Inside each leg of an adjustable table, an M12 screw raises the table, and this part is the step on which the screw stands. The leg is a steel channel with a 3 mm web; measured from the web's outer face, the screw's axis is 28 mm in. Two thin nuts, 18 mm across flats and 12 mm high together, turn on top of the part, and a lock nut runs beneath it. The threaded piece above comes down to 270 mm over the foot. The channel is 136 mm wide inside. While the height is set, with no stock on the table, one screw may carry half the table's weight, 800 N. The yearly quantity is 900.

It is a short cantilever: 800 N acts 25 mm from the web's inner face, a moment of 20 N m. At 40 mm width, 3 mm sheet would see 333 MPa and yield. A 6 mm plate sees 20,000 / (40 × 6² / 6) = 83 MPa.

The lug is laser-cut from S235 and welded to the web along its straight edge, then coated with the leg. It reaches 44 mm from the web's outer face, so the nuts bear fully on it. The 12.3 mm hole lets the screw turn freely while the nuts above and below hold it endwise. The two outer corners are rounded to 12 mm.

The part in CadQuery (millimetres):

```python
"""Jack lug: y = 0 is the web's outer face; z = 0 is the lug's underside, 240 mm over the leg's foot."""

import cadquery as cq

SHEET = 3
LUG_W = 40
LUG_D = 44
LUG_T = 6
JACK_Y = 28

result = (
    cq.Workplane("XY")
    .box(LUG_W, LUG_D - SHEET, LUG_T, centered=(True, False, False))
    .translate((0, SHEET, 0))
    .edges("|Z and >Y")
    .fillet(12)
    .cut(cq.Workplane("XY").center(0, JACK_Y).circle(12.3 / 2).extrude(LUG_T))
)
```
